We need the plain bearing for the suspension pivots of a six-wheeled robot. Each pivot has one at either end of its housing, and all are to be the same piece.

- Housing: 46 mm bore, 65 mm long, open at both ends.
- Shaft: 40 mm nominal, nickel-plated steel, about 0.1 mm under size. It swings 8 degrees each way and is greased.
- End faces: the shaft's shoulder stands 5 mm outside one end of the housing, and a locknut of 52 mm diameter stands 5 mm outside the other. Both rub there and need a bearing face.
- Outer end: a rubber lip seal for a 55 mm seat, 5.5 mm wide, has to sit here.
- Inner end: an O-ring in the shaft, level with the housing's end, seals in the bore.
- Radial load: 8.5 kN standing, 21 kN in a jolt.

Mud and water reach the outside. Make 72 a year.

The bush must carry a slow swing under high load, take end thrust and serve two seals. Phosphor bronze runs well on plated steel with grease. It is turned from bar in two chuckings.

The body is 46.05 mm for a light press into the 46 mm bore, and 20 mm long. With the flange, the 40 mm bore bears over about 24 mm, so 8.5 kN gives 8500 / (40 × 24) = 9 MPa, and a jolt 22 MPa. At the inner end the O-ring's groove in the shaft, 3.2 mm wide, leaves about 21 mm. There the same load gives 8500 / (40 × 21) = 10 MPa, and a jolt 25 MPa, which the bronze still bears at so slow a swing.

The flange is 4.9 mm thick. That leaves 0.1 mm to the shoulder or locknut at each end, so the pivot turns freely but hardly floats. Its 55.1 mm rim is also the lip seal's seat.

The bore stays plain, without a grease groove, because the O-ring of the inner end runs in it. Chamfers of 0.5 mm lead in the press fit and the shaft.

CAD program (CadQuery, mm):

```python
"""Pivot bush."""

import cadquery as cq

PIVOT_D = 40
BUSH_D = 46
PIVOT_SEAL = (55, 66, 5.5)


def make_pivot_bush():
    """The outer one carries the lip seal; the O-ring seals in the plain bore of the inner one."""
    flange = PIVOT_SEAL[0] + 0.1
    return (
        cq.Workplane("XY")
        .circle(flange / 2)
        .extrude(4.9)
        .faces("<Z")
        .workplane()
        .circle((BUSH_D + 0.05) / 2)
        .extrude(20)
        .faces("<Z")
        .workplane()
        .hole(PIVOT_D)
        .faces("<Z or >Z")
        .edges()
        .chamfer(0.5)
    )


result = make_pivot_bush()
```
